We need the anchor for the cylinder that rocks a stage figure forward and back. It hangs under a steel deck 9.5 mm thick.

Datum: the deck's underside, at a reamed 8 mm hole. A dowel is pressed into it and stands 14.5 mm out below. The deck also has two 9 mm holes, 32 mm in front of and behind the datum, for M8 x 25 screws from above.

The cylinder's pin lies 50.5 mm below the datum, across the figure. It is 10 mm in diameter with a 30 mm shank, and a nut follows directly. The cylinder's eye is 22 mm across and 11.8 mm wide. Its barrel, 32 mm across, begins 15 mm behind the pin. The cylinder lies fore and aft, and swings about 3 degrees up and 2 down.

It pushes with 3,387 N and pulls with 2,607 N, and reverses constantly. Oil may drip on the part. Three a year.

The load acts 50.5 mm below the deck, so the block has to resist 3,387 N x 50.5 mm = 171 N m of tilting. Its top therefore spreads to 84 mm along the load, and the two M8 threads sit well apart in it. An 8 mm dowel in the middle takes the shear.

Below, the block narrows to 24 mm and becomes a clevis 30 mm wide with a 12 mm slot. The slot is open at both ends and ends 16 mm above the pin, which leaves 5 mm over the eye. Each lug is 9 mm thick. At the slot's root the bending stress is 3,387 x 16 / (2 x 9 x 24² / 6) = 31 MPa, low for 7075-T6.

I mill it from one aluminium block, with an 8 mm radius where the neck meets the flange. The pin hole is reamed through both lugs in one pass. Anodising protects the surface.

CAD program (CadQuery, mm):

```python
"""Sway block. z = 0 is the deck's top, and the figure faces -y; the datum lies at (0, -197, -9.53)."""

import cadquery as cq

BOTH = (1, -1)
ANKLE_Z = 130
PITCH = {8: 1.25}
CLEVIS = {10: 30}
LEAD_IN = 0.3
DECK_T = 9.53
SWAY_LEVER = 190
SWAY_ANCHOR_Y = -197
ROD_EYE_WIDTH = 12  # short cylinder


def turned(*profile):
    """A solid of revolution about z from corners (radius, z)."""
    return cq.Workplane("XZ").polyline(profile).close().revolve(360, (0, 0, 0), (0, 1, 0))


SWAY_BLOCK_SCREWS = [(0, SWAY_ANCHOR_Y + s * 32) for s in BOTH]

z, half, gap = ANKLE_Z - SWAY_LEVER, CLEVIS[10] / 2, ROD_EYE_WIDTH / 2

# Flanged block, with its outline in (y, z)
side = [(12, z - 12), (12, z + 20), (42, -DECK_T - 22), (42, -DECK_T)]
outline = side + [(-u, v) for u, v in reversed(side)]
anchor = (
    cq.Workplane("YZ", origin=(0, SWAY_ANCHOR_Y, 0))
    .polyline(outline)
    .close()
    .extrude(half, both=True)
    .edges("|X")
    .filter(lambda e: -35 < e.Center().z < -30)
    .fillet(4)
    .edges("|X")
    .filter(lambda e: e.Center().z < -35)
    .fillet(8)
)

# Clevis slot
anchor = anchor.cut(
    cq.Workplane("XY", origin=(0, SWAY_ANCHOR_Y, z - 30)).box(2 * gap, 100, 46, centered=(True, True, False))
)

# Pin bore, reamed from -x right through both lugs of the clevis
anchor = (
    anchor.copyWorkplane(cq.Workplane("ZY", origin=(-half, SWAY_ANCHOR_Y, z)))
    .pushPoints([(0, 0)])
    .cskHole(10, 10 + 2 * LEAD_IN, 90)
)

# Tapped holes for the screws
core = 8 - PITCH[8]
end = 17 + 3 * PITCH[8]
tap = turned((0, 0), (4, 0), (4, -17), (core / 2, -17), (core / 2, -end), (0, -end - 0.3 * core))
for x, y in SWAY_BLOCK_SCREWS:
    anchor = anchor.cut(tap.translate((x, y, -DECK_T)))

# Reamed hole in the middle
core = 8 - 0.1
ream = turned(
    (0, 0),
    (4 + LEAD_IN, 0),
    (4, -LEAD_IN),
    (4, -15),
    (core / 2, -15),
    (core / 2, -16),
    (0, -16 - 0.3 * core),
)
anchor = anchor.cut(ream.translate((0, SWAY_ANCHOR_Y, -DECK_T)))

result = anchor
```
